The back of a tall flat-pack cabinet comes in three upright strips, and this is the middle one. It closes the rear and helps to keep the carcass square. Datum: x = 0 at its left seam, z = 0 at the upper face of the cabinet's bottom board.

- Right seam at x = 398; both neighbouring strips are 3 mm thick.
- Bottom and top boards are 1,124 apart. Each has a groove 3.6 wide and 6 deep for the strip.
- It slides down from above before the top goes on.
- Boards in front have 2 mm pilots for 3 x 20 screws: x 30 and 368 at z 157 and 895; x 30 and 392 at z 341, 525 and 709.
- Tape 30 wide is stuck over each seam afterwards and must lie flat.
- Dry indoor air, with some damp from shoes.

Make 2,000 a year.

A 3 mm faced MDF sheet suits the 3.6 mm grooves: it slides freely and still meets its neighbours flush. It comes finished, so routing the outline and holes is all the work.

The strip is 397.4 wide, which leaves 0.3 mm to each seam line. Its height is 1,134.8 against 1,136 between the groove bottoms. That 1.2 mm lets the top close down without standing on the strip.

A thin sheet in loose grooves can bow and open at the seams. Ten screws tie it to the boards in front. Their holes are 3.5 mm, for clearance, and are countersunk to 6 mm from the rear, so the heads lie flush. This matters most at x = 392, where the heads sit under the tape.

All holes open to the rear face, so the sheet is routed in one setting. Its edges stay bare: they lie in grooves or under tape.

The part in CadQuery (millimetres):

```python
"""Middle back."""

import cadquery as cq

WIDTH = 1200
HEIGHT = 1280
LEG_H = 120
T = 18
OVERHANG = 2  # of top and bottom past the sides
NICHE_H, SHELF_PITCH, SHELVES = 148, 184, 3
INNER = WIDTH / 2 - OVERHANG - T
SIDE_Z, TOP_Z = LEG_H + T, HEIGHT - T
FLOOR_Z = SIDE_Z + NICHE_H
DECK_Z = 1024  # lower face of the deck, which takes the top row of screws
SHELF_Z = [FLOOR_Z + SHELF_PITCH * (i + 1) for i in range(SHELVES)]
BACK_T = 3
GROOVE, PLAY = 6, 0.6  # depth of the grooves, and room in them for the board's tolerance
SEAM = 0.6
SEAM_X = 199
SEAM_SCREW = 30  # from a seam to the screws beside it
DOOR_GAP = 2
DOOR_W = (2 * INNER - 4 * DOOR_GAP) / 3
DIVIDER_X = (DOOR_W + DOOR_GAP) / 2
SCREWS = {  # diameter, length, pilot, clearance
    "Back screw": (3, 20, 2, 3.5),
}


def back_points(xs, levels):
    """Screw points on the back, as (z, x) from the left seam and the bottom board's upper face."""
    return [(z + T / 2 - SIDE_Z, x - left) for x in xs for z in levels]


left = -SEAM_X
right = SEAM_X

# Through the back into floor and deck, then into shelves and main divider
screw_points = back_points([left + SEAM_SCREW, right - SEAM_SCREW], (FLOOR_Z, DECK_Z))
screw_points += back_points([left + SEAM_SCREW, DIVIDER_X], SHELF_Z)
d, _, _, clearance = SCREWS["Back screw"]

result = (
    cq.Workplane("XY", origin=(SEAM / 2, 0, -GROOVE))
    .box(right - left - SEAM, BACK_T, TOP_Z - SIDE_Z + 2 * GROOVE - 2 * PLAY, centered=False)
    .copyWorkplane(cq.Workplane("ZX", origin=(0, BACK_T, 0)))
    .pushPoints(screw_points)
    .cskHole(clearance, 2 * d, 90)
)
```
